Design the loose stop that ends a robot's swing after slightly more than a full turn. It pivots on a 25 mm level pin, and a dog on the turning table tips it 27 degrees to either side, against the flanks of a vee pocket.

From the pin's axis: the flanks support it up to 85 mm above. The dog's lower edge, rounded to 20 mm, is 206 mm above, and the table's underside is 328 mm above. The pocket is 68 mm wide along the pin, with a round bottom of 47 mm radius.

The dog works 355 mm from the swing axis. The stop must bear the drive's peak of 21,000 N m without yielding. In a runaway it must take up 11 kJ and may be scrapped, but must not snap. Dust and water can reach it. We need 200 a year.

One piece has two duties: stay straight at the drive's peak, and bend in a runaway. That calls for a plain ductile bar, with no weld or notch where it bends.

The dog pushes with 21,000 / 0.355 = 59 kN, or 66 kN square to the leaning bar. It acts about 116 mm beyond the flank's edge, which makes 7.7 kN m. A 65 mm bar sees 7.7 million / 26,960 = 286 MPa, against about 325 MPa for S355 of this thickness. A 60 mm bar would see 363 MPa and yield.

Once fully plastic, the bar resists about 41 kN m at the swing axis at first, and less as it leans over. Its plastic moment is 45,770 x 325 = 14.9 kN m, so 11 kJ takes 0.74 rad, or 42 degrees, of bend and some 25 degrees of overrun. The bar then leans 69 degrees, and its top is down to about 206 mm above the pin, level with the dog's lower edge. Only the steel's hardening then keeps the dog from riding over it. This is to be tested before any robot relies on the stop.

The bar is sawn 355 mm long from bright stock and left soft. The 25 mm hole is reamed 30 mm from one end, away from the bend. The top's corners then clear the table by just over 1 mm as the bar tips, and the tail's corners swing at 44 mm radius inside the pocket.

CAD program (CadQuery, mm):

```python
"""Stop slug. z runs up along the bar from its middle; the pin's axis runs along x at z = -147.5."""

import cadquery as cq

SLUG = 65
SLUG_LENGTH = 325
SLUG_TAIL = 30
SLUG_PIN = 25

SLUG_MIDDLE = (SLUG_LENGTH - SLUG_TAIL) / 2

pin = cq.Workplane("YZ", origin=(0, 0, -SLUG_MIDDLE)).cylinder(SLUG + 2, SLUG_PIN / 2)

result = cq.Workplane("XY").cylinder(SLUG_LENGTH + SLUG_TAIL, SLUG / 2).cut(pin)
```
